Body of a laser head that melts wire: beams meet the wire at one focus below it. Heights are from that focus, along the wire, mm.
- Six optics, 200 W each. Each has a Ø22 barrel, a Ø24 pilot and a Ø38 flange, 54 behind its nose; the nose stands 87 from the focus on a sealed cover glass, 24 × 2. The beam narrows from 10 to 1. Three M3 screws on 31 pull the flange and three push it, to aim the optic.
- Wire guide Ø10 through the middle.
- Neck above: face at 144, four M5 on 38.
- Copper nozzle below: thread M44 × 1, shoulder at 29.
- Cooling water in and out, argon into the nozzle, through M8 × 1 unions reached from above.
- Light in weight: it hangs on a robot's wrist. Spatter and heat from below.
- 300 a year.

All six beams must hit one point, so one solid piece holds every seat. Aluminium 6061 carries heat to the water and is light.

The beams lean 25°. At the optics' seats, 140.5 from the focus, neighbours then stand 2 × 140.5 × sin 25° × sin 30° = 59 mm apart. The flange recesses take 40, and the unions fit between. The top is turned to the same 25°, so each seat is bored square to the surface.

Each seat steps from Ø24 to a Ø12 beam hole at 84, which leaves a ledge for the glass. The beam holes open into the nozzle's thread, with about 7 mm between neighbours there.

Two water bores of 7 mm meet in a V inside, which needs no plugs; a third leads argon to the nozzle. The outside tapers from Ø160 to Ø52. It is turned first, then bored on an angle plate and drilled in a jig.

CAD program (CadQuery, mm):

```python
"""Head cone."""

import math
import cadquery as cq


def polar(radius, angle):
    return radius * math.cos(math.radians(angle)), radius * math.sin(math.radians(angle))


def ring(pcd, count, first=0):
    return [polar(pcd / 2, first + k * 360 / count) for k in range(count)]


PITCH = {3: 0.5, 5: 0.8}
PLAY = 0.1
CONE_RIM, CONE_HEIGHT, BEAM_ANGLE = 80, 120, 25
CONE_TOP, CONE_BOTTOM, NOZZLE_THREAD, NOZZLE_DEPTH = 144, 29, 44, 12
OPTIC_BORE = 24
OPTIC_FLOOR = 84
OPTIC_SEAT = 140.5
OPTIC_FLANGE = (38, 5)
OPTIC_GAP = 1
OPTIC_END = 160
OPTIC_PCD = 31
BEAM_HOLE = 12
BEAM_HOLE_END = 42
BEAMS = [
    cq.Location((0, 0, 0), (0, 0, 1), 30 + 60 * k) * cq.Location((0, 0, 0), (0, 1, 0), BEAM_ANGLE)
    for k in range(6)
]
PORT_RADIUS = 44
PORT_THREAD = 8
PORT_BORE = 7
PORT_THREAD_LENGTH = 7
PORT_AIMS = {60: (0, 12, 62), 120: (0, 12, 62), 300: (*polar(10, 300), CONE_BOTTOM + NOZZLE_DEPTH)}  # two water bores meet in a V, the gas bore opens into the nozzle
PORT_Z = CONE_HEIGHT + (CONE_RIM - PORT_RADIUS) * math.tan(math.radians(BEAM_ANGLE))


def lathed(section):
    """A round piece about Z from its section (r, z)."""
    return cq.Workplane("XZ").polyline(section).close().revolve(360, (0, 0, 0), (0, 1, 0))


def tap(z, spots, d, reach):
    """Blind tapped holes down from z, for screws that reach that far into the thread."""
    face = cq.Workplane("XY", origin=(0, 0, z)).pushPoints(spots)
    thread = face.circle(d / 2).extrude(-(reach + 2 * PITCH[d]))
    core = face.circle((d - PITCH[d]) / 2).extrude(-(reach + 5 * PITCH[d]))
    return thread.union(core)


# the flank is an arc of radius 330 that bulges outwards
FLANK_RADIUS = 330
r0, z0, r1, z1 = 26, CONE_BOTTOM, CONE_RIM, CONE_HEIGHT - 2
chord = math.hypot(r1 - r0, z1 - z0)
rise = FLANK_RADIUS - math.sqrt(FLANK_RADIUS**2 - chord**2 / 4)
flank_middle = (
    (r0 + r1) / 2 + rise * (z1 - z0) / chord,
    (z0 + z1) / 2 - rise * (r1 - r0) / chord,
)

cone = (
    cq.Workplane("XZ")
    .moveTo(NOZZLE_THREAD / 2, CONE_BOTTOM)
    .lineTo(r0, z0)
    .threePointArc(flank_middle, (r1, z1))
    .lineTo(CONE_RIM, CONE_HEIGHT)
    .lineTo(CONE_RIM - (CONE_TOP - CONE_HEIGHT) / math.tan(math.radians(BEAM_ANGLE)), CONE_TOP)
    .lineTo(0, CONE_TOP)
    .lineTo(0, CONE_BOTTOM + NOZZLE_DEPTH)
    .lineTo(NOZZLE_THREAD / 2, CONE_BOTTOM + NOZZLE_DEPTH)
    .close()
    .revolve(360, (0, 0, 0), (0, 1, 0))
)

GUIDE = 10
cone = cone.cut(cq.Workplane("XY").circle((GUIDE + PLAY) / 2).extrude(CONE_TOP))

# optic pocket, bore and beam hole, with the pull screws in the seat
flange_radius = OPTIC_FLANGE[0] / 2 + 1
optic = lathed([
    (0, BEAM_HOLE_END),
    (BEAM_HOLE / 2, BEAM_HOLE_END),
    (BEAM_HOLE / 2, OPTIC_FLOOR),
    (OPTIC_BORE / 2, OPTIC_FLOOR),
    (OPTIC_BORE / 2, OPTIC_SEAT),
    (flange_radius, OPTIC_SEAT),
    (flange_radius, OPTIC_END),
    (0, OPTIC_END),
]).union(tap(OPTIC_SEAT, ring(OPTIC_PCD, 3), 3, 12 - OPTIC_GAP - OPTIC_FLANGE[1]))
for beam in BEAMS:
    cone = cone.cut(optic.val().moved(beam))

# water and gas ports
for angle, aim in PORT_AIMS.items():
    mouth = cq.Vector(*polar(PORT_RADIUS, angle), PORT_Z)
    way = mouth - cq.Vector(*aim)
    depth = round(way.Length) + 2
    port = lathed([
        (0, -depth - 0.3 * PORT_BORE),
        (PORT_BORE / 2, -depth),
        (PORT_BORE / 2, -PORT_THREAD_LENGTH - 2),
        (PORT_THREAD / 2, -PORT_THREAD_LENGTH - 2),
        (PORT_THREAD / 2, 2),
        (0, 2),
    ])
    cone = cone.cut(port.val().moved(cq.Location(cq.Plane(origin=mouth, normal=way))))

# neck screws
cone = cone.cut(tap(CONE_TOP, ring(38, 4, 45), 5, 40 - 28))

result = cone
```
